- Outer body of a hooded outdoor keypad; 20,000 a year. Datum: backplate centre, z = 0 at its rear.
- Closes round a 97.5 x 135 x 2 mm backplate carrying 4 mm sponge, to be squeezed by about a third.
- Faceplate 87.5 x 104 mm, y = -61.5 to 42.5, back at z = 58.8, on 2 mm foam squeezed to 1.3. Studs M3 at x = ±36.5, y = -39.5 and 16.5; light pipes 3.4 mm at (±34.5, 32).
- Key frame 55 x 72.5 mm centred at y = -13.5, lugs 6.5 mm at x = ±30.5, y = -28.5 and 1.5. It spills water at x = 0 and ±17.5, z = 50.9.
- Cam lock 19 mm, 16 across flats, at y = -70.3, z = 27.5.
- Hanger bar: M3 at (±34, 58), seat z = 12.5.
- Lamp pane under the hood, 29 mm wide; M3 at (±15.5, 52).
- 200 N down on the hood.
- At most 115 x 165 x 90 mm, lock head included.

One casting has to be hood, seal face and lock mount, so I choose die-cast aluminium A380, powder coated. The die parts at the skirt's end, and one slide forms the lock hole, weep hole and drains.

- **Walls:** 3 mm in front and about 4 mm at the sides, with at least 1.2° of draft outside.
- **Rear:** a skirt 1.5 mm thick at its end surrounds the backplate. A ledge at z = 4.7 squeezes the 4 mm sponge to 2.7 mm, 32%.
- **Front:** four pads 1.3 mm high round the stud holes set the foam's gap, however hard the studs are tightened.
- **Water:** three 5 mm drains lie under the frame's spill points, with a smaller weep hole near the wall.
- **Lock:** a 25 mm boss surrounds a double-D hole that stops the barrel turning.
- **Screws:** ribs 6 mm wide carry the tapped holes for hanger and lamp pane, so the walls need not be thick there. Two of them also back the pane.

The part in build123d (millimetres):

```python
"""Housing."""

from functools import cache
from math import cos, radians, sin, tan
from build123d import *

WIDTH, HEIGHT, WALL, CORNER = 101.6, 139.7, 3, 11
FOOT_DEPTH, LEAN = 63.5, 5.8  # depth at the foot and lean of the front
SIDE_DRAFT, END_DRAFT, RECESS_DRAFT, HOOD_DRAFT = 1.2, 3.7, 2.5, 6  # the roof's slope
REAR, SKIRT_T, SIDE_WALL, END_WALL, ROOM_DRAFT = 4.7, 1.5, 4, 5, 2  # a skirt closes round the backplate, and a ledge within it bears on the gasket
BROW_Y, BROW_R, EDGE_R, LIP_R = 61.5, 9, 2.5, 1
NOTCH_W, NOTCH_FRONT, RIB_W = 30, 70.5, 6  # lamp opening under the hood
WEEP_D, WEEP_Z, DRAIN_D = 4, 8, 5.8
FACE, PLATE_T, PLATE_W, PLATE_LOW, PLATE_HIGH = 60, 1.2, 87.5, -61.5, 42.5
PLATE_R_LOW, PLATE_R_HIGH, PLATE_PLAY = 6.5, 2, 0.25
SEAL_GAP = 1.3
PLATE_BACK = FACE - PLATE_T
FLOOR = PLATE_BACK - SEAL_GAP
FLOOR_BACK = FLOOR - WALL
LENSES = [(x, 32) for x in (-34.5, 34.5)]
KEYS_Y = -13.5
PITCH = 17.5
KEYS = [((column - 1) * PITCH, (1.5 - row) * PITCH) for row in range(4) for column in range(3)]
FRAME_W = 55
FRAME_H = 72.5
LUG_D = 6.5
LUG_X, LUG_Y = 30.5, 15
STUDS = [(x, y) for x in (-36.5, 36.5) for y in (-26, 30)]
COLUMNS = [x for x, _ in KEYS[:3]]
SPOUT_Z = 50.9
LAMP_Y = 52
PANE_T = 3.6
WINDOW_SCREWS = [(x, LAMP_Y) for x in (-15.5, 15.5)]
LOCK_Y = -70.3
LOCK_Z = 27.5
BOSS_D = 25
BARREL_D = 19
BARREL_FLATS = 16
LOCK = Location((0, LOCK_Y, LOCK_Z), (-90 - ROOM_DRAFT, 0, 0))  # square to the housing's inner floor, on which its nut bears
SEAT_T = (END_WALL - HEIGHT / 2 - LOCK_Y) * cos(radians(ROOM_DRAFT)) + (LOCK_Z - REAR) * sin(radians(ROOM_DRAFT))
HANGER_X = 34
HANGER_Y = 58
HANGER_Z = 12.5
TAPPED = [(x, HANGER_Y, HANGER_Z) for x in (-HANGER_X, HANGER_X)] + [(x, y, FLOOR_BACK) for x, y in WINDOW_SCREWS]
TAP_DEPTH, DRILL_DEPTH = 9.5, 11.5
ON_BASE = (Align.CENTER, Align.CENTER, Align.MIN)


def slope(degrees):
    return tan(radians(degrees))


def field(points):
    """Points of the key field, in the housing's coordinates."""
    return [(x, y + KEYS_Y) for x, y in points]


def hood_y(z):
    """Height of the hood's underside."""
    return PLATE_HIGH + PLATE_PLAY + (z - FLOOR) * slope(HOOD_DRAFT)


def pin(d, length, draft):
    """A core pin or boss along z, d across at its root."""
    return Solid.make_cone(d / 2, d / 2 - length * slope(draft), length)


def drafted_box(half, low, high, z0, drafts, radii):
    """A round-cornered box from z0 to beyond the hood, whose sides, foot and roof lean in by their drafts."""
    with BuildPart() as box:
        for z in (z0, 80):
            side, foot, roof = ((z - z0) * slope(a) for a in drafts)
            with BuildSketch(Plane.XY.offset(z)):
                Polygon((side - half, low + foot), (half - side, low + foot), (half - side, high - roof), (side - half, high - roof), align=None)
        loft(ruled=True)
        for k, radius in enumerate(radii):
            corners = box.edges().filter_by(lambda e: e.bounding_box().size.Z > 10).sort_by(Axis.Y)
            fillet(corners[-2:] if k else corners[:2], radius)
    return box.part


def side_profile():
    """The leaning front and the rounded brow, in y and z."""
    foot = -HEIGHT / 2 + FOOT_DEPTH * slope(END_DRAFT)
    low, brow = (FOOT_DEPTH + (y - foot) * slope(LEAN) for y in (-80, BROW_Y))
    with BuildSketch() as profile:
        Polygon((-80, -5), (BROW_Y + 20, -5), (BROW_Y + 20, brow - 16), (BROW_Y, brow), (-80, low), align=None)
        fillet(profile.vertices().sort_by(Axis.Y)[-1], BROW_R)
    return profile.sketch


@cache
def housing_room():
    """All that the die's core forms: the room, the hollow hood, the key window, the lamp notch and the backplate's rebate."""
    with BuildPart() as room:
        with BuildSketch(Plane.YZ):
            add(offset(side_profile(), -WALL, mode=Mode.PRIVATE))
            Polygon((-90, FLOOR_BACK), (hood_y(FLOOR_BACK) + WALL, FLOOR_BACK), (hood_y(80) + WALL, 80), (-90, 80), align=None, mode=Mode.SUBTRACT)
        extrude(amount=WIDTH, both=True)
        add(drafted_box(WIDTH / 2 - SIDE_WALL, END_WALL - HEIGHT / 2, HEIGHT / 2 - END_WALL, REAR, (SIDE_DRAFT, ROOM_DRAFT, ROOM_DRAFT), [CORNER - SIDE_WALL] * 2), mode=Mode.INTERSECT)
        fillet(room.edges().filter_by(lambda e: e.bounding_box().min.Z > FLOOR_BACK - 1), 1)
        # ribs for the hanger's screws
        with BuildSketch(Plane.XY.offset(HANGER_Z)):
            with Locations(*[(x, HANGER_Y + 5) for x in (-HANGER_X, HANGER_X)]):
                SlotCenterToCenter(10, RIB_W, rotation=90)
        extrude(amount=70, taper=-0.6, mode=Mode.SUBTRACT)
        fillet(room.edges(Select.LAST).filter_by(lambda e: e.length > 50 and e.center().Y > HANGER_Y + 1.5), 0.8)
        # the rebate that takes the backplate and its gasket
        with BuildSketch():
            RectangleRounded(WIDTH - 2 * SKIRT_T, HEIGHT - 2 * SKIRT_T, CORNER - SKIRT_T)
        extrude(amount=REAR, taper=4)
        fillet(room.edges().filter_by_position(Axis.Z, REAR - 0.01, REAR + 0.01), 0.5)
        # window for the key module
        with BuildSketch(Plane.XY.offset(FLOOR_BACK)):
            with Locations((0, KEYS_Y)):
                RectangleRounded(FRAME_W + 2, FRAME_H + 2, 3)
                with GridLocations(0, 2 * LUG_Y, 1, 2):
                    SlotCenterToCenter(2 * LUG_X, LUG_D + 2)
        extrude(amount=WALL, taper=5)
        # the lamp notch, and over its edges two ribs that back the pane and take the window's screws
        add(lamp_notch(0, FLOOR_BACK - 1, WALL + 1, -3))
        with BuildSketch(Plane.XY.offset(FLOOR_BACK)):
            with Locations(*[(x, y - 4) for x, y in WINDOW_SCREWS]):
                SlotCenterToCenter(8, RIB_W, rotation=90)
        ribs = extrude(amount=20, taper=-1.2, mode=Mode.PRIVATE)
        add(ribs - lamp_notch(0, FLOOR_BACK, PANE_T + 0.1, 2), mode=Mode.SUBTRACT)
    return room.part


def lamp_notch(play, z0, thick, draft):
    """A wedge on the plane of the hood's underside, whose top falls by its draft: the notch, or with play the pane that fills it."""
    with BuildPart() as wedge:
        for z in (z0, NOTCH_FRONT - play):
            top = hood_y(z0) + thick - (z - z0) * slope(draft)
            with BuildSketch(Plane.XY.offset(z)):
                with Locations((0, (hood_y(z) + top) / 2)):
                    Rectangle(NOTCH_W - 2 * play - 2 * (z - FLOOR_BACK) * slope(3), top - hood_y(z))
        loft(ruled=True)
    return wedge.part


@cache
def housing_casting():
    with BuildPart() as housing:
        with BuildSketch(Plane.YZ):
            add(side_profile())
        extrude(amount=WIDTH, both=True)
        add(drafted_box(WIDTH / 2, -HEIGHT / 2, HEIGHT / 2, 0, (SIDE_DRAFT, END_DRAFT, END_DRAFT), [CORNER] * 2), mode=Mode.INTERSECT)
        walls = housing.faces().filter_by(lambda f: f.bounding_box().min.Z < FLOOR)
        fillet(walls.edges().filter_by(lambda e: e.bounding_box().min.Z > FLOOR), EDGE_R)
        # the recess for the faceplate, deepest under the hood
        add(drafted_box(PLATE_W / 2 + PLATE_PLAY, PLATE_LOW - PLATE_PLAY, hood_y(FLOOR), FLOOR, (-RECESS_DRAFT, -RECESS_DRAFT, -HOOD_DRAFT),
                        (PLATE_R_LOW + PLATE_PLAY, PLATE_R_HIGH + PLATE_PLAY)), mode=Mode.SUBTRACT)
        fillet(housing.faces().filter_by(lambda f: f.inner_wires())[0].inner_wires()[0].edges(), LIP_R)
        fillet(housing.edges().filter_by_position(Axis.Z, FLOOR - 0.01, FLOOR + 0.01), 0.5)
        with Locations(LOCK):
            add(pin(BOSS_D, SIDE_WALL, -40))
        fillet(housing.faces().filter_by(lambda f: f.inner_wires()).sort_by(Axis.Y)[0].inner_wires()[0].edges(), 2.5)
        add(housing_room(), mode=Mode.SUBTRACT)
        with BuildSketch(Plane(LOCK).offset(SEAT_T + 0.1)):  # double-D hole
            Circle(BARREL_D / 2 + 0.15)
            Rectangle(BARREL_FLATS + 0.3, 2 * BARREL_D, mode=Mode.INTERSECT)
        extrude(amount=-SEAT_T - 0.2, taper=-3.5, mode=Mode.SUBTRACT)
        # a weep hole at the lowest point, and a drain under each of the key frame's spouts
        for x, z, d in [(0, WEEP_Z, WEEP_D), *[(x, SPOUT_Z, DRAIN_D) for x in COLUMNS]]:
            with Locations(Location((x, -HEIGHT / 2, z), (-90, 0, 0))):
                add(pin(d, 8, 4), mode=Mode.SUBTRACT)
        # pads that set the face gasket's squeeze, and holes for the studs and light pipes
        with Locations(*[(x, y, FLOOR) for x, y in field(STUDS)]):
            add(pin(7.8, SEAL_GAP, 10))
        with Locations(*[(x, y, FLOOR_BACK) for x, y in field(STUDS) + LENSES]):
            add(pin(4.6, WALL + SEAL_GAP, -5), mode=Mode.SUBTRACT)
    return housing.part


with BuildPart() as housing:
    add(housing_casting())
    with Locations(*TAPPED):  # M3
        Cylinder(1.5, TAP_DEPTH, align=ON_BASE, mode=Mode.SUBTRACT)
        Cylinder(1.25, DRILL_DEPTH, align=ON_BASE, mode=Mode.SUBTRACT)

result = housing.part
```
